The rotating top of a drone's outrunner motor links magnet ring, shaft and propeller. Depths are measured down from the face that the propeller hub sits on.

- Magnet ring: steel, 96 mm outside, 92 mm bore, top edge at 10 mm, bonded on.
- Shaft: 12.04 mm, pressed in from above until its 16 mm head sits on that face. A bearing shim 15.5 mm across bears upward at 6 mm.
- Hub: four M3 screws at (±10.5, ±10.5) mm.
- Fixed windings reach up to 7.5 mm depth between radii of 29.5 and 40.5 mm, and a fixed bearing hub, 30 mm across, up to 7 mm.
- Magnets reach up to 12 mm depth.
- 132 N of thrust and 5 N m at 4,200 rpm.
- Spray falls on it from above; the windings need moving air.
- It must allow balancing. 2,000 a year.

Runout matters most at 4,200 rpm, so I turn the bell from 6061-T6 bar and mill only the pockets and screw holes. The top stays closed, which keeps falling spray off the windings.

The disc is 6 mm thick, which leaves 1.5 mm over the windings. Six pockets from below thin it to a 2 mm skin, with 3 mm ribs between a 38 mm boss and the rim. The ribs bring the torque in from the magnet ring to the boss and stir the air over the windings. Thrust goes from the boss straight into the shaft's head. The pockets also take balancing putty.

The boss gives the shaft a 12.00 mm press bore, 5.5 mm long below a chamfer, and holds the four M3 threads. At the rim, a 91.96 mm spigot, 1.8 mm long, centres the magnet ring while its glue sets. A shallow groove runs round the outside.

The model, in FreeCAD:

```python
"""Motor bell. z runs up, and the face that the propeller hub sits on lies at z = 75. With its ring, magnets and shaft on, it is balanced to G6.3 in two planes, by putty in the pockets and under the magnets."""

import math
import FreeCAD as App
import Part
from FreeCAD import Vector

BOTH = (1, -1)


def polar(r, angle, across=0):
    a = math.radians(angle)
    return (r * math.cos(a) - across * math.sin(a), r * math.sin(a) + across * math.cos(a))


def turned(profile):
    """A solid of revolution about z, from (radius, height) points."""
    points = [Vector(r, 0, z) for r, z in profile]
    face = Part.Face(Part.makePolygon(points + points[:1]))
    return face.revolve(Vector(0, 0, 0), Vector(0, 0, 1), 360)


def ring(bore, outside, height, start=0):
    return turned([(bore / 2, start), (outside / 2, start), (outside / 2, start + height), (bore / 2, start + height)])


EDGE = 0.5  # lead-in chamfers
MOTOR_D = 96
BELL_TOP = 75
BELL_RIM = 65
RIM_GROOVE, RIM_GROOVE_D = (68.5, 70), 95
RING_WALL = 2
SHAFT_D = 12
BEARING_W = 6
BEARING_ZS = (43, 62)
BASE_TOP = BEARING_ZS[1] + BEARING_W
SHIM_T = 1
BELL_BOSS_Z, BELL_BOSS_D, BELL_T, BELL_LIP, BELL_INSIDE_D, BELL_RIBS, BELL_RIB_W = BASE_TOP + SHIM_T, 38, 2, 1.8, 89, 6, 3
POCKET_FILLET = 5.5
HUB_SCREWS = [(s * 10.5, t * 10.5) for s in BOTH for t in BOTH]
BELL_SPIGOT_R = MOTOR_D / 2 - RING_WALL - 0.02
BELL_OUTSIDE = [(BELL_SPIGOT_R - 0.3, BELL_RIM - BELL_LIP), (BELL_SPIGOT_R, BELL_RIM - BELL_LIP + 0.3), (BELL_SPIGOT_R, BELL_RIM), (MOTOR_D / 2, BELL_RIM), (MOTOR_D / 2, BELL_TOP - 1.5), (MOTOR_D / 2 - 1.5, BELL_TOP)]
BELL_INSIDE = [(BELL_INSIDE_D / 2, BELL_RIM - BELL_LIP), (BELL_INSIDE_D / 2, BELL_BOSS_Z), (SHAFT_D / 2, BELL_BOSS_Z), (SHAFT_D / 2, BELL_TOP - EDGE), (SHAFT_D / 2 + EDGE, BELL_TOP)]


def pocket_corner(r, centre_r, side):
    """Start, middle and end of a corner's fillet, from the rib to the arc of radius r."""
    angle = side * 180 / BELL_RIBS
    across = BELL_RIB_W / 2 + POCKET_FILLET
    along = math.sqrt(centre_r**2 - across**2)
    centre = Vector(*polar(along, angle, -side * across), 0)
    on_rib = Vector(*polar(along, angle, -side * BELL_RIB_W / 2), 0)
    on_arc = centre * (r / centre_r)
    middle = centre + ((on_rib - centre) + (on_arc - centre)).normalize() * POCKET_FILLET
    return on_rib, middle, on_arc


def bell_pocket():
    """One of the pockets between the ribs, which fan the windings."""
    inner, outer = BELL_BOSS_D / 2, BELL_INSIDE_D / 2 - 1
    in_a, in_b = [pocket_corner(inner, inner + POCKET_FILLET, side) for side in BOTH]
    out_a, out_b = [pocket_corner(outer, outer - POCKET_FILLET, side) for side in BOTH]
    curves = [
        Part.Arc(in_b[2], Vector(inner, 0, 0), in_a[2]),
        Part.Arc(*in_a[::-1]),
        Part.LineSegment(in_a[0], out_a[0]),
        Part.Arc(*out_a),
        Part.Arc(out_a[2], Vector(outer, 0, 0), out_b[2]),
        Part.Arc(*out_b[::-1]),
        Part.LineSegment(out_b[0], in_b[0]),
        Part.Arc(*in_b),
    ]
    return Part.Face(Part.Wire([c.toShape() for c in curves]))


part = turned(BELL_OUTSIDE + BELL_INSIDE[::-1])
part = part.cut(ring(RIM_GROOVE_D, MOTOR_D + 1, RIM_GROOVE[1] - RIM_GROOVE[0], RIM_GROOVE[0]))

pocket = bell_pocket().extrude(Vector(0, 0, BELL_TOP - BELL_T - BELL_BOSS_Z))
pocket.translate(Vector(0, 0, BELL_BOSS_Z))
for i in range(BELL_RIBS):
    part = part.cut(pocket.rotated(Vector(0, 0, 0), Vector(0, 0, 1), i * 360 / BELL_RIBS))

for x, y in HUB_SCREWS:
    part = part.cut(Part.makeCylinder(3 / 2, BELL_TOP - BELL_BOSS_Z, Vector(x, y, BELL_BOSS_Z)))

result = part.removeSplitter()
Part.show(result)
```
